Inside a robot's conical bumper skirt, four struts join the cover panels to a floating steel ring, so that a knock on the panels moves the ring and trips a switch. Heights are from the floor and radii from the robot's axis. The ring's top is at 75 mm, between radii 233 and 249.3 mm, with two M3 threads at 239 mm, 2.5° to each side of the strut's middle. Two panels meet over the strut; the underside of their flanges is at 195 mm, and each has an M4 screw at 153 mm, 8.5° from the middle. The panels' inner face runs from 247 mm radius at 77 mm to 168 mm at 195 mm, and a fixed deck of 138 mm radius must be cleared by the skirt's 6.8 mm of travel. A level push of 25 N at the top must reach the ring. Yearly need: 480.

Two level faces 120 mm apart in height, one well inside the other, call for a strip with two bends. It is laser cut from 2 mm DC01, bent on the brake and powder coated.

- **Web:** it slopes at 60°, close to the panels' own slope, and stays inside them.
- **Head:** 62 mm wide, to reach the screws of both panels. It holds two M4 clinch nuts, because panels come off often and 2 mm of sheet is thin for a thread. It starts at 146 mm radius, 8 mm from the deck.
- **Foot:** 36 mm wide, with two 3.4 mm holes. It runs out to 246.5 mm, so the panels' lower rims bear on it when they are pushed in.
- **Strength:** one strut alone would see 25 × 0.118 = 3 N m at the lower bend. Over 36 × 2² / 6 = 24 mm³ that is 123 MPa; in use the panels spread the push over all four.

The part in CadQuery (millimetres):

```python
"""Cone strap."""

import math
import cadquery as cq

CLEAR = {2.5: 2.9, 3: 3.4, 4: 4.5, 5: 5.5, 6: 6.6}
CLINCH_HOLE = {4: 5.4, 5: 6.4, 6: 8.7}
WALL = 3
BASE_R = 252.5
SLIT_LOW = 198
CONE_FLANGE_R = 145
MOUNT_H = 40
RING_T = 3
RING_SCREW_R = 238
STRAP_T = 2
STRAP_WS = (62, 36)
STRAP_RS = (CONE_FLANGE_R + 1, 246.5)
STRAP_KNEE = 163
STRAP_SLOPE = 60
STRAP_FOOT_ANGLE, STRAP_SCREW_ANGLE, CONE_SCREW_R = 2.5, 8.5, 153
PLATE_Z = 24
PLATE_T = 8
FLOOR = PLATE_Z + PLATE_T
DECK_TOP = SLIT_LOW - WALL
RING_Z = FLOOR + MOUNT_H
RING_TOP = RING_Z + RING_T
RIGHT = (1, 0, 0)


def polar(r, bearing):
    return r * math.sin(math.radians(bearing)), -r * math.cos(math.radians(bearing))


def bore(points, d, top, depth):
    """Flat-bottomed holes under the points at height top."""
    return cq.Workplane("XY", origin=(0, 0, top)).pushPoints(points).circle(d / 2).extrude(-depth)


STRAP_FEET, STRAP_NUTS = ([polar(r, s * a) for s in (-1, 1)] for r, a in ((RING_SCREW_R + 1, STRAP_FOOT_ANGLE), (CONE_SCREW_R, STRAP_SCREW_ANGLE)))
STRAP_TURN = STRAP_T * math.tan(math.radians(STRAP_SLOPE / 2))  # from a bend's inner corner to its start
STRAP_WEB = (DECK_TOP - RING_TOP - STRAP_T) / math.sin(math.radians(STRAP_SLOPE))
STRAP_HEEL = STRAP_KNEE + STRAP_WEB * math.cos(math.radians(STRAP_SLOPE))


def make_cone_strap():
    # a bent strut behind each seam of the cone: it stands on the bumper ring, both panels are screwed to its head, and their rims bear on its toe
    t, (head, foot) = STRAP_T, STRAP_WS
    side = [(0, DECK_TOP, 0), (STRAP_KNEE, DECK_TOP, 2 * t), (STRAP_HEEL, RING_TOP + t, t), (BASE_R, RING_TOP + t, 0), (BASE_R, RING_TOP, 0),
            (STRAP_HEEL - STRAP_TURN, RING_TOP, 2 * t), (STRAP_KNEE - STRAP_TURN, DECK_TOP - t, t), (0, DECK_TOP - t, 0)]
    slope = math.radians(STRAP_SLOPE)
    web = cq.Plane(origin=(0, -STRAP_HEEL, RING_TOP + t), xDir=RIGHT, normal=(0, -math.sin(slope), math.cos(slope)))

    part = cq.Workplane("YZ").polyline([(-r, z) for r, z, _ in side]).close().extrude(head / 2, both=True)
    for r, z, radius in side:
        if radius:
            part = part.edges(cq.selectors.NearestToPointSelector((0, -r, z))).fillet(radius)

    flank = (
        cq.Workplane(web)
        .polyline([(head / 2, STRAP_WEB - 2 * STRAP_TURN), (foot / 2, STRAP_TURN), (foot / 2, -foot), (head, -foot), (head, STRAP_WEB - 2 * STRAP_TURN)])
        .close()
        .extrude(foot, both=True)
    )
    ring = cq.Workplane("XY").circle(STRAP_RS[1]).circle(STRAP_RS[0]).extrude(SLIT_LOW)
    return (
        part.cut(flank)
        .cut(flank.mirror("YZ"))
        .intersect(ring)
        .cut(bore(STRAP_FEET, CLEAR[3], RING_TOP + t, t))
        .cut(bore(STRAP_NUTS, CLINCH_HOLE[4], DECK_TOP, t))
    )


result = make_cone_strap()
```
